In a measuring head this part links a small vertical guide to a force sensor that carries a probe. The datum is the centre of the guide carriage's mounting face, which is 27 mm wide and 32.4 high with four M3 threads on 20 × 20 mm; end caps make the carriage 45.4 high. On the opposite side the load cell is bolted on, 12 mm wide: its foot is 20 mm high, centred 60 mm below the datum, with two M3 screws 10 mm apart. The foot stands 2 mm proud of the cell's body, which must find a stop after about 0.5 mm of bending. An actuator's lug is held on the guide's side by two M3, 83 mm below and 22 and 30 mm to the rear. The probe's tip, 187 mm below, sees up to 45 N sideways. An air cylinder moves the whole head, so it should be light. Annual need: 20.

Guide and cell must keep the probe on one line every time the head is rebuilt, which screws in clearance holes can't ensure. So each gets a milled seat 1.5 mm deep, 1 mm wider than the part in it. Guide and cell are pushed against the seats' front walls before tightening.

The cell's seat also sets its overload stop. With its 2 mm foot sunk by 1.5 mm, the free body stands 0.5 mm off the plate and lands on it when pushed too far.

The plate is 6061, 11 × 53 × 164 mm, and weighs under 0.26 kg. The sideways force bends it most at the guide's lower screws: 45 N at 177 mm is 8.0 N·m. Taking 40 × 9.5 mm there, the stress is 13 MPa.

All M3 heads for guide and lug are sunk by 4.7 mm, so none stands out of the face; 4.8 mm of metal remains under those of the guide. The cell's two holes are threaded. Both faces are milled in a vise.

The model, in FreeCAD:

```python
"""Slide plate. The load cell's free end stands 0.5 off it, and lands on it under an overload.

The datum, the centre of the carriage's mounting face, lies at (-41, 0, 128); x points to the guide, y to the rear and z up."""

import FreeCAD as App
import Part
from FreeCAD import Vector

LEFT = Vector(-1, 0, 0)
CLEAR = {3: 3.4, 4: 4.5, 5: 5.5, 6: 6.6, 8: 9}
COUNTERBORE = {3: 6.5, 4: 8, 5: 10, 6: 11}


def grid(xs, ys, zs):
    """Every point with one of xs, ys and zs; a single number stands for itself."""
    xs, ys, zs = (v if isinstance(v, (tuple, list, range)) else [v] for v in (xs, ys, zs))
    return [Vector(x, y, z) for x in xs for y in ys for z in zs]


def span(size, middle=0):
    return middle - size / 2, middle + size / 2


UPRIGHT_FACE = -28
MINI_H = 13
MINI_BLOCK_Z = 128
MINI_HOLES = span(20)
MINI_BLOCK_W = 27
MINI_BLOCK_L = 45.4
SEAT, SEAT_R, SEAT_PLAY = 1.5, 3, 1  # the guide's carriage and the load cell lie in seats, whose front walls keep the probe on one line
SLIDER_T, SLIDER_Y, SLIDER_Z = 11, (-17, 36), (4, 168)
SLIDER_X = (UPRIGHT_FACE - MINI_H + SEAT - SLIDER_T, UPRIGHT_FACE - MINI_H + SEAT)
EYE_AT = (-22, 26, 148)
LUG_Z = (40, 50)
LUG_HOLES = span(8, EYE_AT[1])
CELL_W = 12
CELL_Z = (-5, 78)
CELL_FOOT = 20
CELL_BOLTS = (63, 73)


def block(x, y, z):
    """A box between the two values of x, y and z."""
    return Part.makeBox(abs(x[1] - x[0]), abs(y[1] - y[0]), abs(z[1] - z[0]), Vector(min(x), min(y), min(z)))


def edges_along_x(shape):
    return [e for e in shape.Edges if e.BoundBox.XLength > 1]


def holes(points, way, d, depth):
    """Holes whose mouths lie at points and look along way."""
    return [Part.makeCylinder(d / 2, depth, p, way * -1) for p in points]


def counterbored(points, way, m, depth, sink):
    return holes(points, way, CLEAR[m], depth) + holes(points, way, COUNTERBORE[m], sink)


def window(x, middle, long, wide, corner, depth):
    """A rounded rectangle, long in y and wide in z, that reaches from x to the left."""
    box = block((x - depth, x), span(long, middle[0]), span(wide, middle[1]))
    return box.makeFillet(corner, edges_along_x(box))


MINI_BOLTS = grid(SLIDER_X[0], MINI_HOLES, [MINI_BLOCK_Z + z for z in MINI_HOLES])
LUG_BOLTS = grid(SLIDER_X[0], LUG_HOLES, sum(LUG_Z) / 2)
SLIDER_SINK = 4.7

plate = block(SLIDER_X, SLIDER_Y, SLIDER_Z)
plate = plate.makeChamfer(2, edges_along_x(plate))
cuts = [
    window(SLIDER_X[1], (SEAT_PLAY / 2, MINI_BLOCK_Z), MINI_BLOCK_W + SEAT_PLAY, MINI_BLOCK_L + 2 * SEAT_R, SEAT_R, SEAT),
    window(SLIDER_X[0] + SEAT, (SEAT_PLAY / 2, CELL_Z[1] - CELL_FOOT / 2), CELL_W + SEAT_PLAY, CELL_FOOT + 2 * SEAT_R, SEAT_R, SEAT),
]
cuts += counterbored(MINI_BOLTS + LUG_BOLTS, LEFT, 3, SLIDER_T, SLIDER_SINK)
cuts += holes(grid(SLIDER_X[0], 0, CELL_BOLTS), LEFT, 3, SLIDER_T)
for tool in cuts:
    plate = plate.cut(tool)

result = plate.removeSplitter()
Part.show(result)
```
